The hub joins two folding blades to the shaft of a small drone rotor. Each drone has four, so 800,000 a year.

Heights are from the pod's roof, on the rotor axis. The steel shaft has a knurl 1.4 mm across its crests, from 0.2 mm up to its end at 2.5 mm. The hub is pressed on and must leave about 0.06 mm above the roof, because it also limits the shaft's end float. The roof lies in an 8.6 mm well whose rim is 1 mm high.

The blades pivot 6.1 mm either side of the axis, centred at 4.9 mm height. Their eyes are 5.4 mm across and 2 mm thick, with 2.2 mm bores. A separate cap with matching 2.1 mm holes closes over them at 6.0 mm, held by one central 1.4 x 4 mm screw. Peak torque is 10 mN m; at 9,500 rpm each blade pulls outward with 9 N.

A blade's 9 N has to pass through a pin small enough for its eye. Moulding the pins on the hub saves two loose pieces per rotor. They are 2 mm across, giving 0.2 mm of play in the blades, and tall enough to enter the cap. Its holes leave 0.05 mm round them, so the cap steadies a pin only once it leans that far, and until then the root carries the whole pull. As a cantilever loaded at the middle of the 2.2 mm gap, a pin sees about 13 MPa (9 x 1.1 / 0.785), which is still little for PA6.

The plate is 18.6 x 6.6 x 1.3 mm and covers the whole of each eye. Its underside is at 2.5 mm, 1.5 mm clear of the well's rim. A 4.2 mm neck reaches down into the well to set the float.

The shaft's bore is 1.32 mm, so the knurl cuts into it and carries the torque. Above it, a 1.1 mm hole takes the screw. The centre post and two short ribs support the cap and keep the gap at 2.2 mm, 0.2 mm more than the eyes.

The part in CadQuery (millimetres):

```python
"""Hub. The rotor axis is z, and the pod's roof lies at z = 12.5."""

import math
import cadquery as cq

DRAFT = 1.0
KNURL_GRIP = 0.08
SMALL_PILOT = 1.1
POD_H = 13.5
CROWN_HUB = (5, 8.98)
SHAFT_Z = (1, 15)
HUB_KNURL = (1.4, 12.7)
END_FLOAT = 0.08  # between the gear under the upper bush and the hub over it, set by a feeler gauge as the hub is pressed on
UPPER_BUSH_Z = 9
HUB_L, HUB_W, HUB_NECK, PIN_X, PIN_D = 18.6, 6.6, 4.2, 6.1, 2
HUB_Z = (POD_H - 1 + END_FLOAT - (UPPER_BUSH_Z - CROWN_HUB[1]), 15, 16.3, 18.5, 19.8)


def tan(degrees):
    return math.tan(math.radians(degrees))


def turned(profile):
    """A profile of (radius, height) revolved about the rotor axis."""
    return cq.Workplane("XZ").polyline(profile).close().revolve(360, (0, 0, 0), (0, 1, 0))


neck, under, floor, top, cap = HUB_Z

# Arm
hub = cq.Workplane("XY", origin=(0, 0, under)).slot2D(HUB_L, HUB_W).extrude(floor - under)

# Neck below the arm and boss above it, both narrowing away from the arm
r = HUB_NECK / 2
hub = hub.union(turned([
    (0, neck),
    (r - (under - neck) * tan(DRAFT), neck),
    (r, under),
    (r, floor),
    (r - (top - floor) * tan(DRAFT), top),
    (0, top),
]))

# Ribs
rib_start, rib_end = 1.5, HUB_W / 2 - 0.2
rib_y = (rib_start + rib_end) / 2
hub = hub.union(
    cq.Workplane("XY", origin=(0, 0, floor))
    .pushPoints([(0, rib_y), (0, -rib_y)])
    .rect(1, rib_end - rib_start)
    .extrude(top - floor)
)

# Pins
hub = hub.union(
    cq.Workplane("XY", origin=(0, 0, floor))
    .pushPoints([(PIN_X, 0), (-PIN_X, 0)])
    .circle(PIN_D / 2)
    .extrude(cap - 0.2 - floor)
)
hub = hub.faces(">Z").edges().chamfer(0.3)

# Stepped bore with a lead-in chamfer at each mouth
shaft_r, pilot_r = (HUB_KNURL[0] - KNURL_GRIP) / 2, SMALL_PILOT / 2
hub = hub.cut(turned([
    (0, neck),
    (shaft_r + 0.3, neck),
    (shaft_r, neck + 0.3),
    (shaft_r, SHAFT_Z[1] + 0.4),
    (pilot_r, SHAFT_Z[1] + 0.4),
    (pilot_r, top - 0.2),
    (pilot_r + 0.2, top),
    (0, top),
]))

result = hub
```
